Three folding arms hold the pot on a camping stove. Positions are from the arm's rivet, outward and up; the stove's axis is 42.3 mm inward.

- The rivet is 2.5 mm across, with a 3.5 mm grip that includes two 1 mm cheeks.
- The lid below has a flat top at -8, ending inward at -3.3. Its dome stays within corners at (4.7, -8), (10.2, -15) and (12.5, -23.9).
- A brim at -23.9, flat from 13.6 outward, can take a stop. A wall beyond it may come as near as 18.0, its top at -21.8.
- Pots are 125 to 200 mm across the base. They must stand at least 7 mm above the rivet, not slip, and never fold the arm.
- Load per arm: 16.7 N down and 8.3 N sideways, at 400 °C.
- The arm folds up and over into the lid's opening, where three meet: reach at most 40 mm.
- 90,000 a year.

The grip leaves 1.5 mm for the arm, so it is a flat stamping of stainless steel 304.

Its heel lands on the brim about 14.2 mm outboard of the rivet. All the teeth are outboard of the rivet too, so a pot can only press the heel down. With the load on the outer tooth, 33.2 mm out, the heel carries 16.7 × 33.2 / 14.2 = 39 N. The short sole and sloped heel swing past the wall, and the inner edge arches over the dome.

Seven rounded teeth rise outward at 18°. The first stands 55.8 mm from the stove's axis, inside the smallest pot's edge, and higher teeth outside a small pot keep it from sliding off.

A triangular window saves weight and leaves bars of at least 3 mm, twice the thickness, which pierce cleanly. The 2.7 mm hole turns on the rivet. The worst corner is estimated at 124 MPa, above the minimum yield of about 98 MPa at 400 °C, so a load test must show whether it holds.

Hole and window are pierced, the outline is blanked, and tumbling smooths the edges.

The part in CadQuery (millimetres):

```python
"""Pot support."""

import math

import cadquery as cq

CROWN_T = 0.6
CROWN_H = 16.5
PIVOT_H = 8
SUPPORT_T, EYE, EYE_R, TOOTH_R, CORNER_R = 1.5, 3.3, 3.2, 0.75, 1.2
TEETH, TOOTH_PITCH, TOOTH_H, TOOTH_SLOPE, FIRST_TOOTH = 7, 3.45, 2.5, 18, (13.2, 7.5)
BACK, BACK_R, NECK_R = 8, 10, 3
NECK, NOSE, HEEL = (11.7, 4.2), (34.8, 11.5), (18, -20.2)
ARCH, ARCH_R, ARMPIT = (10.8, -11.5), 22, 2.8
SOLE_IN, SOLE_OUT = 13, 15  # the heel's sole, which swings clear of the wall beyond the brim
PIVOT_HOLE = 2.7  # runs on the rivet
CUTOUT, CUTOUT_R = [(7, -2.2), (27.1, 4.7), (16.9, -15.8)], 2


def rounded(corners):
    """A closed line through corners (x, y, fillet)."""
    points = [cq.Vector(x, y) for x, y, _ in corners]
    line = cq.Workplane("XY")
    for i, (_, _, radius) in enumerate(corners):
        corner = points[i]
        back = (points[i - 1] - corner).normalized()
        ahead = (points(i + 1) if callable(points) else points[(i + 1) % len(points)]) - corner
        ahead = ahead.normalized()
        half = back.getAngle(ahead) / 2
        start = corner + back * (radius / math.tan(half))
        end = corner + ahead * (radius / math.tan(half))
        middle = corner + (back + ahead).normalized() * (radius / math.sin(half) - radius)
        line = line.lineTo(start.x, start.y) if i else line.moveTo(start.x, start.y)
        line = line.threePointArc((middle.x, middle.y), (end.x, end.y))
    return line.close()


def support_outline():
    """Corners (x, y, fillet): eye, back, teeth, nose, heel and the arch over the dome."""
    c, s = math.cos(math.radians(TOOTH_SLOPE)), math.sin(math.radians(TOOTH_SLOPE))
    steps = [(k * TOOTH_PITCH / 2, -(k % 2) * TOOTH_H) for k in range(2 * TEETH - 1)]
    rack = [(FIRST_TOOTH[0] + x * c - y * s, FIRST_TOOTH[1] + x * s + y * c) for x, y in steps]
    brim = CROWN_T - CROWN_H - PIVOT_H
    return [
        (-EYE, -EYE, EYE_R), (-EYE, EYE, EYE_R), (BACK, EYE, BACK_R), (*NECK, NECK_R),
        *[(x, y, TOOTH_R) for x, y in rack],
        (*NOSE, CORNER_R), (*HEEL, CORNER_R), (SOLE_OUT, brim, CORNER_R), (SOLE_IN, brim, CORNER_R),
        (*ARCH, ARCH_R), (ARMPIT, -EYE, CORNER_R),
    ]


cutout = rounded([(x, y, CUTOUT_R) for x, y in CUTOUT]).extrude(SUPPORT_T, both=True)
pivot_hole = cq.Workplane("XY").circle(PIVOT_HOLE / 2).extrude(SUPPORT_T, both=True)

support = (
    rounded(support_outline())
    .extrude(SUPPORT_T / 2, both=True)
    .cut(cutout)
    .cut(pivot_hole)
)

result = support
```
